A camera head has a welded sheet shell that is lowered over sensors standing on a flat base plate, and this part is the shell's underside. From the middle of that underside, the end panels stand at x ±133 mm with a lower edge that is level to y ±91, and the side panels' lower edge runs from y ±120, 23 mm up, at the ends to a point at y ±150, 45 mm up, at x 0. The sensors fill x ±108 and y ±60, four M5 screws come up through the base at x ±112 and y ±72, the whole head rides on a jolting mast in spray, and 100 are made a year.

The shell must come off over the sensors, so most of the floor is an opening: 224 x 124 mm, at least 2 mm clear of them all round. What remains is a frame, 29 mm wide at the sides and 21 at the ends, enough for the screws.

The M5 screws come from below and can't be held from inside once the shell is closed. The sheet is too thin for a thread, so four 6.4 mm holes take pressed-in nuts.

I make frame and sloping sides from one sheet of 2 mm DC01, which folds and welds well. Two bends raise the sides by 36 degrees. Each flange is cut to a point in the middle, so its edge follows the side panel from 23 to 45 mm up. The bends stiffen the narrow frame, and they save two long welds. The panels meet at their inner edges, which leaves an open corner for the weld.

CAD program (FreeCAD, mm):

```python
"""Head floor."""

from math import atan2, cos, sin, tan

import FreeCAD as App
import Part
from FreeCAD import Vector

HEAD_T = 2
HEAD_HALF_L, HEAD_END_Y, HEAD_RIDGE_Y, HEAD_RIDGE_Z, HEAD_FLOOR_Y = 133, 120, 150, 45, 91  # inside
HEAD_SCREWS = [(x, y) for x in (-112, 112) for y in (-72, 72)]

# The height at which the slope from the floor to the ridge passes the side's ends
HEAD_EAVE = HEAD_T + (HEAD_RIDGE_Z - HEAD_T) * (HEAD_END_Y - HEAD_FLOOR_Y) / (HEAD_RIDGE_Y - HEAD_FLOOR_Y)


def both(half):
    return -half, half


def trim(panel, *corners):
    """Cuts a flat triangle out of a panel, square to the sheet."""
    a, b, c = (Vector(*corner) for corner in corners)
    normal = (b - a).cross(c - a).normalize()
    triangle = Part.Face(Part.makePolygon([a, b, c, a]))
    triangle.translate(normal * (-2 * HEAD_T))
    return panel.cut(triangle.extrude(normal * (4 * HEAD_T)))


# The floor, with a pointed flange along each side
slope = atan2(HEAD_RIDGE_Z - HEAD_T, HEAD_RIDGE_Y - HEAD_FLOOR_Y)
bend_y = HEAD_FLOOR_Y + HEAD_T * tan(slope / 2)
ridge_y = HEAD_RIDGE_Y + HEAD_T * sin(slope)
ridge_z = HEAD_RIDGE_Z - HEAD_T * cos(slope)
section = [
    (-HEAD_RIDGE_Y, HEAD_RIDGE_Z),
    (-HEAD_FLOOR_Y, HEAD_T),
    (HEAD_FLOOR_Y, HEAD_T),
    (HEAD_RIDGE_Y, HEAD_RIDGE_Z),
    (ridge_y, ridge_z),
    (bend_y, 0),
    (-bend_y, 0),
    (-ridge_y, ridge_z),
]
points = [Vector(-HEAD_HALF_L, y, z) for y, z in section]
floor = Part.Face(Part.makePolygon(points + points[:1])).extrude(Vector(2 * HEAD_HALF_L, 0, 0))

# Bends: inside radius on the top, outside radius underneath
for z, r in ((HEAD_T, HEAD_T), (0, 2 * HEAD_T)):
    bends = [
        e for e in floor.Edges
        if abs(e.CenterOfMass.z - z) < 1e-4 and abs(e.CenterOfMass.y) > HEAD_FLOOR_Y - 1
    ]
    floor = floor.makeFillet(r, bends)

for x in both(HEAD_HALF_L):
    for s in (-1, 1):
        floor = trim(
            floor,
            (0, s * HEAD_RIDGE_Y, HEAD_RIDGE_Z),
            (x, s * HEAD_END_Y, HEAD_EAVE),
            (x, s * HEAD_RIDGE_Y, HEAD_RIDGE_Z),
        )

opening = Part.makeBox(224, 124, HEAD_T, Vector(-112, -62, 0))
opening = opening.makeFillet(6, [e for e in opening.Edges if abs(e.Length - HEAD_T) < 1e-4])
screws = [Part.makeCylinder(3.2, HEAD_T, Vector(x, y, 0)) for x, y in HEAD_SCREWS]  # M5 clinch nuts
for hole in [opening] + screws:
    floor = floor.cut(hole)

result = floor.removeSplitter()
Part.show(result)
```
